Sand and splashed water must stay out of the robot's control box, between its rim and its flat lid.

The rim is 184 x 190 mm outside, with corners rounded to 6 mm and a wall 3 mm thick. In each corner the wall thickens to a round post of 10 mm diameter for a lid screw. The posts' centres are 172 mm and 178 mm apart. On each post a pad, 6 mm in diameter and 1.4 mm high, stops the lid, so the gap there is 1.4 mm. The lid is 3 mm thick and flat over the rim. Under it are ribs 5 mm deep, and a lip of the same depth that reaches down inside the wall with 0.3 mm of play.

Rim and lid are both printed plastic, slightly rough and not perfectly flat. The mechanic opens the box a few times a year, and the same seal should go back. Ten a year.

A rough, uneven rim needs a soft seal that follows it, so I take soft closed-cell EPDM foam. It does not soak up water, and it recovers after the lid has been off.

The sheet is 2 mm thick. In the 1.4 mm gap at the pads it is pressed together by 30 percent, and 0.6 mm is left to take up waves in the plastic. The pads stop the lid, so a heavy hand on the screws cannot crush the foam.

With screws in the corners alone, the seal would be too weak midway between them. Even soft foam pushes back with some 20 kPa, which on 3 mm of width is 0.06 N/mm. Half the ribbed lid (about 550 mm4, 1700 MPa) would bow by 5 x 0.06 x 178^4 / (384 x 1700 x 550) = 0.8 mm under that push; as the foam eases, about 0.4 mm would remain. Only 0.2 mm of squeeze would then be left there, 10 percent, and a wave of that height lets water in. So I ask the designer of box and lid for one more post, pad and screw in the middle of each side, of the same diameters and height as in the corners and in line with them: 86 mm to the left and right of the box's middle, and 89 mm to the front and rear. The gasket is drawn for them, and must not be cut before box and lid have them: a lip that still runs through there would push the widenings down into the box. These posts reach only 14 mm down from the rim, because the opening for the cables begins 16 mm under it in the middle of the front wall. The lid's lip is cut away round them, as it is at the corners. With half the span the bow stays under 0.15 mm, which leaves at least 0.45 mm of squeeze, over 20 percent.

The outline follows the rim: 184 x 190 mm outside and 3 mm wide along the walls. In the corners and in the middle of each side it widens over the posts, with a 6.2 mm hole round each 6 mm pad. The eight pads therefore locate the thin frame while the lid goes on.

Laser cutting from sheet needs no knife tool, which would not pay for ten a year. The foam must be free of chlorine: neoprene and PVC foam give off hydrogen chloride under the laser.

The part in CadQuery (millimetres):

```python
"""Box gasket. At its free thickness."""

import cadquery as cq

BOX = (184, 190, 78)
BOX_WALL = 3
BOX_SCREWS = (172, 178)
GASKET_T = 2
LID_PAD = 6


def corners(a, b):
    return [(x * a / 2, y * b / 2) for x in (-1, 1) for y in (-1, 1)]


def lid_screws():
    """One in each corner, and one in the middle of each side, where the foam would bow the lid."""
    x, y = BOX_SCREWS[0] / 2, BOX_SCREWS[1] / 2
    return corners(*BOX_SCREWS) + [(-x, 0), (x, 0), (0, -y), (0, y)]


def box_opening():
    pads = cq.Workplane("XY").pushPoints(lid_screws()).circle(5).extrude(GASKET_T)
    return (
        cq.Workplane("XY")
        .box(BOX[0] - 2 * BOX_WALL, BOX[1] - 2 * BOX_WALL, GASKET_T, centered=(True, True, False))
        .edges("|Z")
        .fillet(3)
        .cut(pads)
    )


gasket = (
    cq.Workplane("XY")
    .box(BOX[0], BOX[1], GASKET_T, centered=(True, True, False))
    .edges("|Z")
    .fillet(6)
    .cut(box_opening())
    .faces(">Z")
    .workplane(origin=(0, 0, 0))
    .pushPoints(lid_screws())
    .hole(LID_PAD + 0.2)
)

result = gasket
```
